The pilot's camera sits in the nose of a drone, between two plates 38 mm apart, and needs something to hold it there.

Measure from the middle of the upper plate's front edge, on its underside. Two M2.5 x 6 screws come down through the 2 mm plate, 14.5 mm either side and 5 mm behind the edge.

The camera is 19 mm square with M2 threads in both sides. Their axis should lie 12 mm behind the edge and 18 mm below the plate. The body reaches 4 mm ahead of that axis and 8 mm behind it. The 14 mm lens reaches 12 mm ahead. The pilot's crew sets the view up to 25 degrees up or down, and it must then stay put.

Hirers bump the nose into things, so shield the camera's front. The load is only the camera's 9 g plus knocks. 600 a year.

600 a year won't pay for a mould, and the shape is a hollow frame, so it is printed in PA12 powder without supports.

Seen from the front it is a T. Ears 40 mm wide take the two plate screws in brass inserts, in 5.5 mm deep holes. The frame below is 29 mm wide, 30 mm high and 18 mm deep.

A 2 mm front lip surrounds the camera with a 19.6 x 20.6 mm window. Behind it the frame is open to the back and below. The camera's rear corner swings on a radius of √(8² + 9.5²) = 12.4 mm, and I leave 12.7 mm above the axis, so it tilts 30 degrees each way.

The sides stand 0.3 mm clear of the camera. Round pads, 6 mm across, fill that gap at the screws. Tightening them grips the camera at the set angle, while the rest of it moves freely.

The lip alone wouldn't shield the lens. Level, the lens ends flush with the lip's face. Tilted 25 degrees, its rim stands 12 × cos 25° + 7 × sin 25° − 12 = 1.8 mm ahead of the lip and would take the knock. So the frame's two sides, beside the lens, run on 4 mm further forward, which keeps the rim 2.2 mm behind them. They do so over 14 mm of height, the lens's own; at full height they would show in the picture's corners from 53 degrees. An upright post thinner than 46 mm can still touch the tilted lens between them. Above and below the lens the lip stays where it is. Tilted 25 degrees, the lens has the lip's edge 12 × cos 25° + 10.3 × sin 25° − 12 = 3.2 mm ahead of it and 10.3 × cos 25° − 12 × sin 25° = 4.3 mm off its axis, so a lens that sees more than 53 degrees to that side shows the lip. The longer sides show beyond 60 degrees. Check the picture at full tilt on the first print.

CAD program (CadQuery, mm):

```python
"""Camera holder. Hangs under the nose. Origin: the middle of its upper front edge."""

import cadquery as cq

AXIS_Z = 24  # height above the ground of the middle between the two plates
BODY_GAP = 38
ROOF_Z = AXIS_Z + BODY_GAP / 2
CLEAR = {2: 2.4, 2.5: 2.9, 3: 3.4, 4: 4.5}
INSERT_D = 3.5
INSERT_HOLE = 5.5
SIDE_R = 153.5
CAMERA_W = 19
CAMERA_Z = 25
HOLDER_W, HOLDER_H, HOLDER_L, EAR_W, EAR_H, HOLDER_PLAY = 29, 30, 18, 40, 9, 0.3
HOLDER_LIP, TILT_ROOM = 2, 12.7  # behind its front frame the camera tilts 30 degrees up and down
GUARD_L, GUARD_H = 4, 14  # beside the lens the sides run on ahead of the lip and take the knocks
PAD_D = 6  # the side screws clamp the camera between two pads
HOLDER_SCREW_X, HOLDER_SCREW_Y, CAMERA_PIVOT = 14.5, -148.5, 12
HOLDER_SCREWS = [(s * HOLDER_SCREW_X, HOLDER_SCREW_Y) for s in (-1, 1)]

window = CAMERA_W + 2 * HOLDER_PLAY
holder = (
    cq.Workplane(origin=(0, 0, -EAR_H))
    .box(EAR_W, HOLDER_L, EAR_H, centered=(True, False, False))
    .union(
        cq.Workplane(origin=(0, 0, -HOLDER_H))
        .box(HOLDER_W, HOLDER_L, HOLDER_H, centered=(True, False, False))
    )
    .edges("|Y and (not >Z)")
    .fillet(1.5)
)
opening = (
    cq.Workplane("XZ", origin=(0, 0, CAMERA_Z - ROOF_Z))
    .rect(window, window + 1)
    .extrude(-HOLDER_L)
    .edges("|Y")
    .fillet(0.8)
)
guards = (
    cq.Workplane("XZ")
    .pushPoints([(s * (HOLDER_W + window) / 4, CAMERA_Z - ROOF_Z) for s in (-1, 1)])
    .rect((HOLDER_W - window) / 2, GUARD_H)
    .extrude(GUARD_L)
)
tilt_room = (
    cq.Workplane(origin=(0, HOLDER_LIP, CAMERA_Z - ROOF_Z + TILT_ROOM - HOLDER_H))
    .box(window, HOLDER_L, HOLDER_H, centered=(True, False, False))
)
holder = holder.cut(opening).union(guards).cut(tilt_room)

for s in (-1, 1):
    pad = cq.Solid.makeCone(
        PAD_D / 2 + 1.5,
        PAD_D / 2,
        HOLDER_PLAY,
        pnt=cq.Vector(s * window / 2, CAMERA_PIVOT, CAMERA_Z - ROOF_Z),
        dir=cq.Vector(-s, 0, 0),
    )
    holder = holder.union(cq.Workplane(obj=pad))

inserts = (
    cq.Workplane("XY")
    .pushPoints([(x, y + SIDE_R) for x, y in HOLDER_SCREWS])
    .circle(INSERT_D / 2)
    .extrude(-INSERT_HOLE)
)
pivot = (
    cq.Workplane("YZ", origin=(0, CAMERA_PIVOT, CAMERA_Z - ROOF_Z))
    .circle(CLEAR[2] / 2)
    .extrude(EAR_W / 2, both=True)
)
result = holder.cut(inserts).cut(pivot)
```
